Inside the left coarse knob of a microscope a disc carries the fine focus gears and turns with both coarse knobs; 3,000 are made a year. It runs on a fixed journal of 15.96 mm between two acetal washers, 16.2 mm inside and 20 mm outside, pressed with 55 N so that it slips only when a knob is turned, and holds a 3 mm gear pin 13.25 mm from the axis, whose far end sits in the knob 20.8 mm beyond the disc's outer face. On a 15 mm radius, counted from the pin, M2.5 screws from the knob arrive at 60, 180 and 300° and M3 screws from the right knob's drive arm at 120 and 240°; the knob is 56.8 mm wide inside at its mouth and 56.6 mm at the disc's outer face, and forcing it with 2 N m at its end stop loads the pin with 200 N, 5.3 mm beyond the outer face.

The plate is friction disc, gear carrier and coupling in one. It is turned from 6061-T6, drilled in a jig, tapped for the screws and anodised, which gives the acetal washers a hard face to slip on.

It is 56 mm across, which fits the knob's hollow with about 0.3 mm to spare all round, and 3.5 mm thick. The 16 mm bore runs on the journal. All holes lie outside 11.7 mm radius, so the washers, which end at 10 mm, rub on unbroken faces.

The pin's hole is 0.015 mm tight, since a loose pin would let the gears tilt. It is reamed after anodising, as a drill cuts too wide and the coating would narrow it. As the knob holds the far end, the plate takes 200 × 15.5 / 22.6 = 137 N of a forced stop, a mean pressure of 137 / (3 × 3.5) = 13 MPa.

Three knob screws share 2 N m at 15 mm radius, 44 N each. The drive arm's two screws take 67 N each when the right knob is forced. They sit between the knob's screws, 60° apart.

The model, in CadQuery:

```python
"""Gear plate."""

from math import cos, radians, sin
import cadquery as cq

PIN_GRIP = 0.015


def polar(r, angle):
    return (r * cos(radians(angle)), r * sin(radians(angle)))


MODULE = 0.5
SMALL = 13
LARGE = 40
LAY = MODULE * (SMALL + LARGE) / 2
DRUM_T = 3.5
KNOB_SCREWS, ARM_SCREWS = [polar(15, a) for a in (60, 180, 300)], [polar(15, a) for a in (120, 240)]

ease = 0.3

result = (
    cq.Workplane("XY")
    .circle(56 / 2)
    .circle(16 / 2)
    .extrude(DRUM_T)
    .edges("%CIRCLE")
    .chamfer(ease)
    .faces(">Z")
    .workplane(origin=(0, 0, DRUM_T))
    .pushPoints(KNOB_SCREWS)
    .hole(2.5)
    .pushPoints(ARM_SCREWS)
    .hole(3)
    .pushPoints([(LAY, 0)])
    .hole(3 - PIN_GRIP)
)
```
